A folding drone arm is hinged to the body by this piece, at 1,500 a year. With x outward along the arm's axis from the pivot and z up, two plates lie at z = ±18.5 mm with M3 holes at x = −13, −33 and −53, y = ±16; a pivot pin 5 mm in diameter and 20 mm long, tapered over 1.3 mm at each end, crosses at x = 0, z = −10 through the arm's tongue, 10 mm wide and 10 mm high with a round end centred at x = 0.3, which folds 90 degrees down and must stop there. A 39 mm collar with an M35 × 1.5 thread covers x = −8 to 24 and pulls the arm against this piece at x = 5, above z = 12.5, with 900 N; the arm brings 13 N m up or 16 N m down, which can put 1.6 kN on the pin, and three 4 mm motor leads pass through into the body.

The piece joins a threaded nose to two plates, with a way for leads through the middle. Aluminium 7075-T6 suits the thread and pin bores. The nose is turned on a square blank, and the rest is milled.

The nose carries 10 mm of thread up to x = 5. Below, a 10.2 mm fork takes the tongue. Its floor lies 5 mm behind the pin, so the tongue's underside lands on it at 90 degrees. Each cheek holds 3.6 mm of the pin's full diameter: 1.6 kN over 2 × 3.6 × 5 mm is 44 MPa. The pin's bore ends in a ledge, with a 3.5 mm hole behind it to punch the pin out.

Leads pass through an 18 mm bore with a flared mouth, set 2.5 mm high to leave metal for the fork. Behind x = −10 the block is a cage 38 mm wide and 46 mm long. A 26 mm channel leaves two side frames, each with two 14 × 32 mm windows. The 6 mm pillars beside them take the M3 threads.

The part in CadQuery (millimetres):

```python
"""Hinge root."""

import cadquery as cq

M3 = 3
TAP_DEPTH = 8
LEAD_IN = 0.4
BODY_GAP = 37
PIVOT_DROP = 10
PIN_D = 5
PIN_L = 20
PIN_DRILL_D, PIN_DRILL_L, PIN_MOUTH_D, PUNCH_D = 4.8, 0.5, 6, 3.5  # it is pressed home on a ledge, and can be punched out from behind
ROOT_PASSAGE_D, ROOT_PASSAGE_Z = 18, 2.5  # way for the motor leads
PASSAGE_FLARE = 0.8
ROOT_FACE, ROOT_W, PILLAR, RAIL, ROOT_PITCH, ROOT_BAYS = -10, 38, 6, 2.5, 20, 2
WINDOW_R = 2.7
ROOT_WEB, CHANNEL_R, ROOT_POCKET_D, ROOT_POCKET_END = 2.5, 5.2, 25, -7.5
THREAD_D = 35
THREAD_LEAD = 1.2
NECK_D = 33
NOSE_FACE = 5
FORK_W = 10.2
TONGUE_H = 10
ROOT_BACK = ROOT_FACE - PILLAR - ROOT_BAYS * ROOT_PITCH
ROOT_SCREWS = [(ROOT_FACE - PILLAR / 2 - i * ROOT_PITCH, side * (ROOT_W - PILLAR) / 2) for i in range(ROOT_BAYS + 1) for side in (1, -1)]
ROOT_WINDOWS = [ROOT_FACE - PILLAR / 2 - (i + 0.5) * ROOT_PITCH for i in range(ROOT_BAYS)]
FORK_FLOOR = -TONGUE_H / 2  # the tongue's back lies on it when the arm hangs


def pin_seat():
    """The stepped bore for the pivot: a spot face with a lead-in, the seat, the ledge and the hole for a punch."""
    end, far, seat, drilled = PIN_L / 2, ROOT_W / 2, PIN_D / 2, PIN_DRILL_D / 2
    return (
        cq.Workplane("XY", origin=(0, 0, -PIVOT_DROP))
        .polyline([(0, -far), (PUNCH_D / 2, -far), (PUNCH_D / 2, -end), (drilled, -end), (drilled, PIN_DRILL_L - end), (seat, PIN_DRILL_L - end), (seat, end),
                   (seat + LEAD_IN, end + LEAD_IN), (PIN_MOUTH_D / 2, end + LEAD_IN), (PIN_MOUTH_D / 2, far), (0, far)])
        .close()
        .revolve(360, (0, 0), (0, 1))
    )


nose, neck, cheek, way_r = THREAD_D / 2, NECK_D / 2, FORK_W / 2, ROOT_PASSAGE_D / 2

# the nose: a neck and the M35 x 1.5 thread
nose_body = (
    cq.Workplane("XY")
    .polyline([(ROOT_FACE, 0), (NOSE_FACE, 0), (NOSE_FACE, nose - THREAD_LEAD), (NOSE_FACE - THREAD_LEAD, nose), (FORK_FLOOR, nose), (FORK_FLOOR, neck),
               (ROOT_FACE, neck)])
    .close()
    .revolve(360, (0, 0), (1, 0))
)

# the channel leaves two side frames
channel = (
    cq.Workplane("XY", origin=(ROOT_FACE - ROOT_WEB + ROOT_BACK, 0, 0))
    .box(-2 * ROOT_BACK, ROOT_W - 2 * PILLAR, 2 * BODY_GAP)
    .edges("|Z")
    .fillet(CHANNEL_R)
)

windows = (
    cq.Workplane("XY")
    .pushPoints([(x, 0) for x in ROOT_WINDOWS])
    .box(ROOT_PITCH - PILLAR, 2 * ROOT_W, BODY_GAP - 2 * RAIL)
    .edges("|Y")
    .fillet(WINDOW_R)
)

pocket = cq.Workplane("YZ", origin=(ROOT_POCKET_END, 0, 0)).circle(ROOT_POCKET_D / 2).extrude(ROOT_BACK)

# the fork, with its lead-in
fork = (
    cq.Workplane("XY")
    .polyline([(FORK_FLOOR, -cheek), (NOSE_FACE - LEAD_IN, -cheek), (NOSE_FACE, -cheek - LEAD_IN), (NOSE_FACE, cheek + LEAD_IN), (NOSE_FACE - LEAD_IN, cheek),
               (FORK_FLOOR, cheek)])
    .close()
    .extrude(-THREAD_D)
)

screws = (
    cq.Workplane("XY")
    .pushPoints([(x, y, z) for x, y in ROOT_SCREWS for z in (-BODY_GAP / 2, BODY_GAP / 2 - TAP_DEPTH)])
    .cylinder(TAP_DEPTH, M3 / 2, centered=(True, True, False))
)

root = (
    cq.Workplane("XY", origin=((ROOT_FACE + ROOT_BACK) / 2, 0, 0))
    .box(ROOT_FACE - ROOT_BACK, ROOT_W, BODY_GAP)
    .union(nose_body)
    .cut(channel)
    .cut(windows)
    .cut(pocket)
    .copyWorkplane(cq.Workplane("YZ", origin=(NOSE_FACE, 0, ROOT_PASSAGE_Z)))
    .cskHole(2 * way_r, 2 * (way_r + PASSAGE_FLARE), 90, depth=NOSE_FACE - ROOT_FACE)
    .cut(fork)
    .cut(pin_seat())
    .cut(screws)
)

result = root
```
